Inside a hollow spindle shaft, a bar links the tool gripper in front to a stack of disc springs behind. Datum: the bar's front end.

- In front: a cone with M8 × 1 thread reaching to 14 mm, and a 14 mm collar, also M8 × 1, seated at 30 mm. The collar guides the bar.
- Shaft bore: 12.5 mm, from 30 to 185 mm.
- Disc springs: 12.2 mm bore, from 185 to 329 mm.
- Spring nut: 12.2 mm pilot from 329 to 349 mm, then M10 × 1 to 367 mm. It guides the rear end.
- Pull 2.0 kN when clamped; push up to 1.8 kN while ejecting; 7 mm stroke.
- Turns with the shaft at 30,000 rpm.
- Cleaning air passes from the rear and leaves sideways 2.5 mm behind the front end, where a screw closes the end.
- The bar must be held from the rear while the nut is tightened.
- 600 a year.

Whirling decides the shape. Guided only by collar and nut, a 12.15 mm bar has a free span of 299 mm and would whirl near 17,000 rpm, far below running speed. A land of 12.47 mm, 16 mm long, runs in the shaft's bore from 165 mm on. It cuts the longest span to 148 mm. Whirl speed rises with the square of that, to more than 60,000 rpm.

The bar is turned from 42CrMo4, gun-drilled 3 mm for the air, and ground beside the land. In pull, its weakest section is the 6.5 mm undercut behind the front thread: 2,000 / 26 = 77 MPa. In push, the front end bears on the screw that closes it, and the cross holes leave 13.2 mm² there: 1,800 / 13.2 = 136 MPa. The screw's tightening adds to this, so it must be held to 4 N·m: at a friction of 0.1 that presses with 5 kN, and (1,800 + 5,000) / 13.2 = 515 MPa. Quenched and tempered, the steel yields at about 750 MPa.

In front, a 6 mm spout with two 2.5 mm cross holes lets the air out sideways. A shoulder at 349 mm seats the nut. A 5 mm hexagon socket in the rear end takes the key that holds the bar.

The part in OpenSCAD (millimetres):

```openscad
// Drawbar. A land guides its middle, which lifts its whirling speed far above the spindle's. The lock screw shuts its
// spout, so the cleaning air leaves sideways and sweeps gripper, taper and face from behind.

$fn = 96;
eps = 0.01;

M8 = 8;
M10 = 10;
EDGE = 0.3;
THREAD_EDGE = 0.7;
LEAD_IN = 1;
FLOAT = 0.03;
RUN = 0.1;
DRAWBAR_BORE = 12.5;
DRAWBAR_D = 12.15;
DRAWBAR_AT = 55;
STOP_AT = 85;
DISCS = 80;
DISC_PITCH = 1.8;
STACK_AT = 240;
DRAW_NUT_AT = STACK_AT + DISCS * DISC_PITCH;
DRAW_NUT_L = 38;
PILOT_L = 20;
BLOW_D = 3;
SPOUT_D = 6;
SPOUT_L = 5;
OUTLET_D = 2.5;
LAND_AT = 220;
LAND_L = 16;
ROD_GAP = 0.7;
ROD_AT = DRAW_NUT_AT + DRAW_NUT_L + ROD_GAP;
DRAWBAR_L = ROD_AT - 3 - DRAWBAR_AT;
KEY_AF = 5;
KEY_L = 6;
GROOVE_W = 2;
GROOVE_DEPTH = 0.75;

front_end = STOP_AT - DRAWBAR_AT - 2;
rear_start = DRAW_NUT_AT + PILOT_L + 2 - DRAWBAR_AT;
land = LAND_AT - DRAWBAR_AT;
land_d = DRAWBAR_BORE - FLOAT;

module section() {
    shoulder = front_end + GROOVE_W;
    rear_shoulder = rear_start - GROOVE_W;
    polygon([
        // spout
        [BLOW_D / 2, 0],
        [SPOUT_D / 2 - EDGE, 0],
        [SPOUT_D / 2, EDGE],
        [SPOUT_D / 2, SPOUT_L],
        // front thread and its groove
        [M8 / 2 - THREAD_EDGE, SPOUT_L],
        [M8 / 2, SPOUT_L + THREAD_EDGE],
        [M8 / 2, front_end],
        [M8 / 2 - GROOVE_DEPTH, front_end],
        [M8 / 2 - GROOVE_DEPTH, shoulder],
        // shank with its land
        [DRAWBAR_D / 2 - EDGE, shoulder],
        [DRAWBAR_D / 2, shoulder + EDGE],
        [DRAWBAR_D / 2, land],
        [land_d / 2, land],
        [land_d / 2, land + LAND_L],
        [DRAWBAR_D / 2, land + LAND_L + LEAD_IN],
        [DRAWBAR_D / 2, rear_shoulder - EDGE],
        [DRAWBAR_D / 2 - EDGE, rear_shoulder],
        // rear thread and its groove
        [M10 / 2 - GROOVE_DEPTH, rear_shoulder],
        [M10 / 2 - GROOVE_DEPTH, rear_start],
        [M10 / 2, rear_start],
        [M10 / 2, DRAWBAR_L - THREAD_EDGE],
        [M10 / 2 - THREAD_EDGE, DRAWBAR_L],
        // bore of the key socket
        [(KEY_AF + RUN) / 2, DRAWBAR_L],
        [(KEY_AF + RUN) / 2, DRAWBAR_L - KEY_L - 2],
        [BLOW_D / 2, DRAWBAR_L - KEY_L - 2]
    ]);
}

module hexagon(across, start, end) {
    translate([0, 0, start])
        cylinder(r = across / 2 / cos(30), h = end - start, $fn = 6);
}

difference() {
    rotate_extrude() section();

    hexagon(KEY_AF, DRAWBAR_L - KEY_L, DRAWBAR_L + eps);

    // cleaning air outlets
    translate([0, 0, SPOUT_L / 2])
        rotate([90, 0, 0])
            cylinder(d = OUTLET_D, h = SPOUT_D + 2 * eps, center = true);
}
```
